A toothed piece rises through a sewing machine's needle plate and moves the cloth. Sizes in mm from the needle line and the plate's top, with the piece at its lowest, mid-stroke.
- Teeth: 1 below the plate's top at the lowest, 1 above at the highest. Stroke ±4.5 along the seam.
- Plate: 3 thick, slot 6.8 wide, reaching 16 to front and back.
- The needle, 1.3 thick, passes through the piece and travels with it.
- A knife sweeps 8.6 below the plate's top. A hook 46 across turns about an upright axis 23.7 to the right, its top 10 down.
- Carrier: a flat face 3 left of the needle line, with M4 screws 20 and 32 behind it, 24 down. It tips about a pin 52 behind the needle line and 24 down, so the piece's top moves 0.9 back as it rises.
- Loads: 100 N along the seam; down from the foot 140 N, or 190 N when it is set to its high step.
- Cloth is abrasive. 20 a year.

The teeth wear and the neck bends, so the steel should be hard outside and tough inside: 16MnCr5, case hardened. The profile is milled from the side; teeth and needle hole are cut upright. The seat is ground after hardening.

The piece is 6 mm wide, 0.4 mm clear in the slot on each side. The toothed head is 16 mm long and at full stroke, tipping included, stays 3 mm from the slot's ends. The 3 mm needle hole is centred 0.7 mm to the front, so that tipping brings it in line with the needle as the piece rises.

The neck runs between plate and knife. Its top is 5.3 mm down, at least 0.3 mm clear of the plate when raised; its underside is 8.2 mm down, 0.4 mm above the knife. That leaves 2.9 mm. With the foot's high-step load at the front tooth, the neck sees (190 x 23 + 100 x 5.75) / 8.4 + 6 = 595 MPa, the highest stress here.

The leg starts 15 mm back, and so misses the hook by 0.2 mm at the front of the stroke.

The model, in FreeCAD:

```python
"""Feed dog, drawn lying on its left side.

From the needle line and the plate's top, x points back along the seam, y up and z to the right; so FRONT drills downward here, and UP to the right.
"""

import math

import FreeCAD as App
import Part
from FreeCAD import Vector

FRONT = Vector(0, -1, 0)
UP = Vector(0, 0, 1)
LIFT_THROW = 1
DOG_W, DOG_HOLE_Y, DOG_SCREWS = 6, -0.7, [(20, -24), (32, -24)]


def outline(points):
    """A face through corners (u, v) or (u, v, radius)."""
    corners = [Vector(p[0], p[1], 0) for p in points]
    arcs, ends = [], []
    for k, (corner, point) in enumerate(zip(corners, points)):
        if len(point) > 2:
            radius = point[2]
            back = (corners[k - 1] - corner).normalize()
            ahead = (corners[(k + 1) % len(corners)] - corner).normalize()
            half = back.getAngle(ahead) / 2
            start = corner + back * (radius / math.tan(half))
            end = corner + ahead * (radius / math.tan(half))
            middle = corner + (back + ahead).normalize() * (radius / math.sin(half) - radius)
            arcs.append(Part.Arc(start, middle, end).toShape())
            ends.append((start, end))
        else:
            arcs.append(None)
            ends.append((corner, corner))
    edges = []
    for k, arc in enumerate(arcs):
        if arc:
            edges.append(arc)
        edges.append(Part.LineSegment(ends[k][1], ends[(k + 1) % len(ends)][0]).toShape())
    return Part.Face(Part.Wire(edges))


def block(x0, x1, y0, y1, z0, z1):
    return Part.makeBox(x1 - x0, y1 - y0, z1 - z0, Vector(x0, y0, z0))


def drilled(start, way, diameter, depth):
    return Part.makeCylinder(diameter / 2, depth, Vector(*start), way)


top = -LIFT_THROW
profile = outline([(-8, top), (-8, -8.2), (15, -8.2, 1.6), (15, -30, 2), (37, -30, 2), (37, -5.3, 4), (8, -5.3, 1.6), (8, top)])
dog = profile.translated(Vector(0, 0, -DOG_W / 2)).extrude(Vector(0, 0, DOG_W))
for y in (-6.3, -4, 2.6, 5.6):
    dog = dog.cut(block(y - 0.6, y + 0.6, top - 0.6, top, -DOG_W, DOG_W))
dog = dog.cut(drilled((DOG_HOLE_Y, top, 0), FRONT, 3, 8))
for place in DOG_SCREWS:
    dog = dog.cut(drilled((*place, -DOG_W / 2), UP, 4, DOG_W))

result = dog
Part.show(result)
```
